- Lifts one corner of a beginner's quadcopter, turning clockwise seen from above: 0.65 N at 5,100 rpm from 7.5 mN m.
- Datum: top of the drive hub, on the rotor axis; z up, mm.
- Drive hub: 4.3 across, with a slot 1.46 wide and 1.8 deep across its top.
- Shaft: 2.0 across, up to z 18.0, threaded M2 from z 9.0. It takes a locknut 4 across flats and 2.2 high, fitted by the owner.
- Dome: 8.6 across, rim at z 15.0; a 3.9 boss reaches down to z 12.8.
- Next rotor's axis: 161.5 away. That rotor turns the other way, with a mirrored propeller on the same kind of drive hub.
- Blade guard: hoop of 80 inner radius; spokes below, their tops at z -2.5 at radius 30 and z 2.9 at radius 81.
- It will strike walls and furniture.
- 200,000 a year.

Strikes are certain, so the blades are polypropylene, which bends where a stiffer plastic would snap. The radius is 75 mm. That leaves 5 mm to the hoop and 11.5 mm to the next rotor's tips.

Pitch falls from 30° near the hub to about 10° at the tip, because the blade moves faster further out. Seen from above, the chord widens from about 9 mm at the root to 19 mm at radius 17, then narrows to 8 mm at the tip. The thickness falls from 1.6 mm at the root to 0.8 mm. Half the lift, acting about 47 mm out from the root, makes 15 N mm there, or about 4 MPa.

The hub is a cup, so the locknut sits inside it on a short pillar and the dome closes it. A stem reaches down to the drive hub and ends in two dogs, 1.4 mm wide and 1.6 mm long. They carry the torque at about 1.5 MPa, and the nut only clamps.

The mirrored propeller fits this drive hub too, and without a mark nothing would tell the owner which is which. On the wrong corner it pushes down, and the quadcopter tips over at take-off. So each blade has a raised "CW" on its upper face near the hub, 3 mm tall and 0.3 mm high. The mirrored propeller's designer is asked for "CCW" in letters of the same size, also near the hub and reading the right way round. The owner's leaflet must show where they go: "CW" at front right and rear left, "CCW" at the other two corners.

The shaft hole widens slightly both ways from the middle, so core pins from either side draw out.

The part in FreeCAD (millimetres):

```python
"""Propeller CW. The brief's datum, the top of the drive hub, lies here at z = 16.5 (STEM_LOW)."""

import math
import FreeCAD as App
import Part
from FreeCAD import Vector

WALL = 1.2
GEAR_HUB_D = 4.4
SHAFT_D = 2.0
PROP_R = 75
STEM_D, STEM_LOW, PROP_HUB_D, PROP_HUB_LOW, PROP_WAIST, PROP_HUB_TOP = 5.2, 16.5, 9.6, 22.7, 28, 31.5
DOG_W, DOG_H, CUP_D, NUT_SEAT = 1.4, 1.6, 7.2, 26.2
BLADE_PLAN = [(1.5, 3.0), (18.2, 8.4), (PROP_R, 3.7), (PROP_R, -4.4), (46, -7.3), (17, -11.2), (1.5, -3.0)]  # leading edge first
BLADE_CORNERS = [12, 2, 2, 200, 3.5]
BLADE = [
    (1, 28.2, 27, 60, 1.8), (9, 27.3, 30, 42, 1.4), (17.5, 26.2, 29.5, 36, 1.1), (30, 26.0, 27.5, 34, 1.0),
    (45, 25.9, 24.5, 32, 0.9), (60, 25.9, 19, 34, 0.85), (77, 25.9, 9.5, 40, 0.8),
]
MARK = [  # the outlines of a C and a W, seen from above
    [(10.4, 1.5), (8.6, 1.5), (8, 0.9), (8, -0.9), (8.6, -1.5), (10.4, -1.5), (10.4, -0.9), (8.9, -0.9), (8.6, -0.6), (8.6, 0.6), (8.9, 0.9), (10.4, 0.9)],
    [(11, 1.5), (11.8, -1.5), (12.4, -1.5), (12.9, 0.4), (13.4, -1.5), (14, -1.5), (14.8, 1.5), (14.2, 1.5), (13.7, -0.4), (13.2, 1.5), (12.6, 1.5), (12.1, -0.4), (11.6, 1.5)],
]
MARK_RISE = 0.35  # along z, which is 0.3 square to the pitched blade


def slope(angle):
    return math.tan(math.radians(angle))


def Peg(d, z0, z1, draft):
    """A boss or hole along z: d across at z0, narrowing by its draft toward z1."""
    h = abs(z1 - z0)
    low, high = d / 2, d / 2 - h * slope(draft)
    if z1 < z0:
        low, high = high, low
    cone = Part.makeCone(low, high, h, Vector(0, 0, min(z0, z1)))
    return cone.rotated(Vector(0, 0, 0), Vector(0, 0, 1), 37)  # keeps the seam clear of the blades


def row_at(rows, x):
    """The row at x, on smooth curves through the rows that never overshoot them."""
    rates = [[(v - u) / (b[0] - a[0]) for u, v in zip(a, b)] for a, b in zip(rows, rows[1:])]
    slopes = [rates[0], *([2 * p * q / (p + q) if p * q > 0 else 0 for p, q in zip(a, b)] for a, b in zip(rates, rates[1:])), rates[-1]]
    k = min(max(sum(r[0] <= x for r in rows) - 1, 0), len(rows) - 2)
    h = rows[k + 1][0] - rows[k][0]
    t = (x - rows[k][0]) / h
    return [(1 + 2 * t) * (1 - t) ** 2 * a + t * (1 - t) ** 2 * h * p + t * t * (3 - 2 * t) * b + t * t * (t - 1) * h * q
            for a, b, p, q in zip(rows[k], rows[k + 1], slopes[k], slopes[k + 1])]


def blade_sheet(hand, width=14):
    """The cambered, twisted sheet that a blade is cut from."""
    sections = []
    for r in range(BLADE[0][0], BLADE[-1][0] + 1, 4):
        _, high, pitch, camber, thick = row_at(BLADE, r)
        tilt = slope(pitch)
        bend, upright = (1 + tilt**2) ** 1.5 / (2 * camber), thick * math.hypot(1, tilt) / 2

        def curve(lift):
            z = lambda s: high + lift + tilt * s - bend * s * s
            return [Vector(r, -hand * width, z(-width)), Vector(r, 0, high + lift + bend * width**2), Vector(r, hand * width, z(width))]

        top, low = curve(upright), curve(-upright)[::-1]
        over, under = Part.BezierCurve(), Part.BezierCurve()
        over.setPoles(top)
        under.setPoles(low)
        sections.append(Part.Wire([over.toShape(), Part.makeLine(top[-1], low[0]), under.toShape(), Part.makeLine(low[-1], top[0])]))
    return Part.makeLoft(sections, True, False, False, 8)


hand = -1
sheet = blade_sheet(hand)

# the letters, cut from the blade's own sheet, raised
raised = sheet.translated(Vector(0, 0, MARK_RISE))
mark = []
for letter in MARK:
    outline = Part.makePolygon([Vector(x, y, 10) for x, y in letter + letter[:1]])
    mark.append(Part.Face(outline).extrude(Vector(0, 0, 30)).common(raised))

# the blade's plan, with its corners rounded
points = [Vector(r, hand * s, 10) for r, s in BLADE_PLAN]
edges, last = [], points[0]
for before, corner, after, radius in zip(points, points[1:], points[2:], BLADE_CORNERS):
    u, v = (before - corner).normalize(), (after - corner).normalize()
    half = u.getAngle(v) / 2
    reach = radius / math.tan(half)
    start, end = corner + u * reach, corner + v * reach
    middle = corner + (u + v).normalize() * (radius / math.sin(half) - radius)
    edges += [Part.makeLine(last, start), Part.Arc(start, middle, end).toShape()]
    last = end
edges += [Part.makeLine(last, points[-1]), Part.makeLine(points[-1], points[0])]
plan = Part.Face(Part.Wire(edges))

blade = plan.extrude(Vector(0, 0, 30)).common(sheet)
blade = blade.fuse(mark).removeSplitter()

prop = Peg(PROP_HUB_D, PROP_WAIST, PROP_HUB_TOP, 1.5)
prop = prop.fuse(Peg(PROP_HUB_D, PROP_WAIST, PROP_HUB_LOW, 1.5)).removeSplitter()
prop = prop.makeFillet(0.8, [e for e in prop.Edges if e.BoundBox.ZMax < PROP_HUB_LOW + 0.1])
prop = prop.fuse(Peg(STEM_D + 0.1, PROP_HUB_LOW, STEM_LOW, 1.2)).removeSplitter()
prop = prop.fuse([blade, blade.rotated(Vector(0, 0, 0), Vector(0, 0, 1), 180)]).removeSplitter()
prop = prop.cut(Peg(CUP_D, PROP_HUB_TOP, PROP_HUB_LOW + WALL, 1.5))
prop = prop.fuse(Peg(4.6, PROP_HUB_LOW + 0.5, NUT_SEAT, 1.2)).removeSplitter()
dog_l = GEAR_HUB_D - 0.3
dogs = Part.makeBox(dog_l, DOG_W, DOG_H, Vector(-dog_l / 2, -DOG_W / 2, STEM_LOW - DOG_H))  # two dogs for the drive hub's slot
prop = prop.fuse(dogs).removeSplitter()
for mouth in (NUT_SEAT, STEM_LOW - DOG_H):
    prop = prop.cut(Peg(SHAFT_D + 0.04, PROP_HUB_LOW + WALL / 2, mouth, -0.7))

result = prop.removeSplitter()
Part.show(result)
```
